- Job: hang a side brush and its gearmotor under the front corner of a floor-cleaning robot.
- Datum: the floor under the brush's middle; y points the way the brush leans, z up.
- Chassis: underside at z 171, with two tapped M5 holes at x ±13, y -60.
- Brush axis: through z 8.7 at the datum, leaning 5° forward at its top, so that only the brush's front edge touches the floor.
- Motor: 42 mm across, 88 mm long, standing above its face with its shaft down. The face is 46 mm up the axis from its point at z 8.7. Pilot 22 mm; four M4 threads on a 35 mm circle, at 45°.
- Brush: 200 mm across; motor torque 2.5 N·m at peak.
- Splashed with water and detergent.
- 600 a year, one pattern for both corners.

The motor has to stand between its seat and the chassis, so the bracket goes round it: a seat below, a wall behind and a foot above. One strip with two bends does this, with no weld to rust.

The lean is put into the first bend. The seat tips 5° while wall and foot stay square to the chassis, so no wedge is needed. The foot runs backward, away from the motor, where a key can reach its two bolts.

At stall the brush's rim pushes with 2.5 / 0.1 = 25 N, about 170 mm below the foot. That bends the wall with 4.2 N·m. A section 50 mm wide and 4 mm thick sees 32 MPa.

The strip is laser cut from stainless 304, because coated edges would chip in the spray. The 22.2 mm hole centres the motor by its pilot, and four 4.5 mm holes take its screws from below. Tumbling rounds the edges, and passivating follows.

The part in build123d (millimetres):

```python
"""Brush bracket."""

import math
from build123d import *

SIDES = (-1, 1)
CLEAR = {3: 3.4, 4: 4.5, 5: 5.5, 6: 6.6, 8: 9, 10: 11}  # clearance holes
UP = (Align.CENTER, Align.CENTER, Align.MIN)


def region(*corners):
    """A face in the side view through corners (y, z) or (y, z, radius)."""
    with BuildSketch() as s:
        Polygon(*(c[:2] for c in corners), align=None)
        for c in corners:
            if len(c) > 2 and c[2]:
                fillet(s.vertices().sort_by_distance(c[:2])[0], c[2])
    face = s.sketch.face()
    return face if face.normal_at().Z > 0 else -face


Z = Vector(0, 0, 1)
HERE = [Location()]


def place(x, y, z, way=Z, across=None):
    """Where a copy or a hole stands, with its own z axis along way."""
    return Location(Plane((x, y, z), x_dir=across, z_dir=way))


def ring_of(count, radius, z=0, start=0):
    return [Rot(Z=start + 360 * k / count) * Pos(radius, 0, z) for k in range(count)]


def rod(d, z0, z1, at=HERE, mode=Mode.ADD):
    with Locations(*(a * Pos(Z=z0) for a in at)):
        Cylinder(d / 2, z1 - z0, align=UP, mode=mode)


def bore(d, z0, z1, at=HERE):
    rod(d, z0, z1, at, Mode.SUBTRACT)


def slab(plane, thickness, *corners, mode=Mode.ADD):
    """An outline of corners (u, v) or (u, v, radius), extruded from a plane."""
    extrude(plane * region(*corners), thickness, plane.z_dir, mode=mode)


def folded(plane, t, width, *corners, radius=None):
    """A strip of sheet along the corners of its middle line, width wide about the plane. The inside radius is t, unless one is given."""
    radius = radius or t
    points = [Vector(c) for c in corners]
    ways = [(b - a).normalized() for a, b in zip(points, points[1:])]
    faces = {s: [] for s in SIDES}
    for point, a, b in zip(points, [ways[0], *ways], [*ways, ways[-1]]):
        mitre, turn = Z.cross(a + b) / (1 + a.dot(b)), a.cross(b).Z
        for s in SIDES:
            faces[s].append((*tuple(point + mitre * s * t / 2)[:2], 0 if a is b else radius if turn * s > 0 else radius + t))
    slab(plane.offset(-width / 2), width, *faces[-1], *reversed(faces[1]))


PLATE_T = 5
LEVELS = {"Chassis": (171, PLATE_T), "Tank shelf": (469, PLATE_T), "Top shelf": (799, PLATE_T), "Head plate": (923, PLATE_T)}  # underside, thickness
CHASSIS_Z, TANK_SHELF_Z, TOP_SHELF_Z, HEAD_PLATE_Z = (z for z, _ in LEVELS.values())
BRUSH_D = 200
BRUSH_TILT = 5
BRUSH_SEAT = 46
BRUSH_T = 4
BRUSH_AXIS = Pos(Z=BRUSH_D / 2 * math.sin(math.radians(BRUSH_TILT))) * Rot(X=-BRUSH_TILT)
BRUSH_FOOT = [place(s * 13, -60, CHASSIS_Z - BRUSH_T, -Z) for s in SIDES]
BRUSH_MOTOR_SCREWS = [BRUSH_AXIS * a * Rot(X=180) for a in ring_of(4, 17.5, BRUSH_SEAT - BRUSH_T, 45)]

seat = [BRUSH_AXIS * Pos(0, y, BRUSH_SEAT - BRUSH_T / 2) for y in (26, -38)]
(y0, z0), (y1, z1), top = *((a.position.Y, a.position.Z) for a in seat), CHASSIS_Z - BRUSH_T / 2
with BuildPart() as p:
    folded(Plane.YZ, BRUSH_T, 50, (y0, z0), (y1, z1), (y1, top), (-72, top), radius=5.5)
    bore(22.2, BRUSH_SEAT - 5, BRUSH_SEAT + 1, [BRUSH_AXIS])
    bore(CLEAR[4], -BRUSH_T - 1, 1, BRUSH_MOTOR_SCREWS)
    bore(CLEAR[5], -BRUSH_T, 0, BRUSH_FOOT)

result = p.part
```
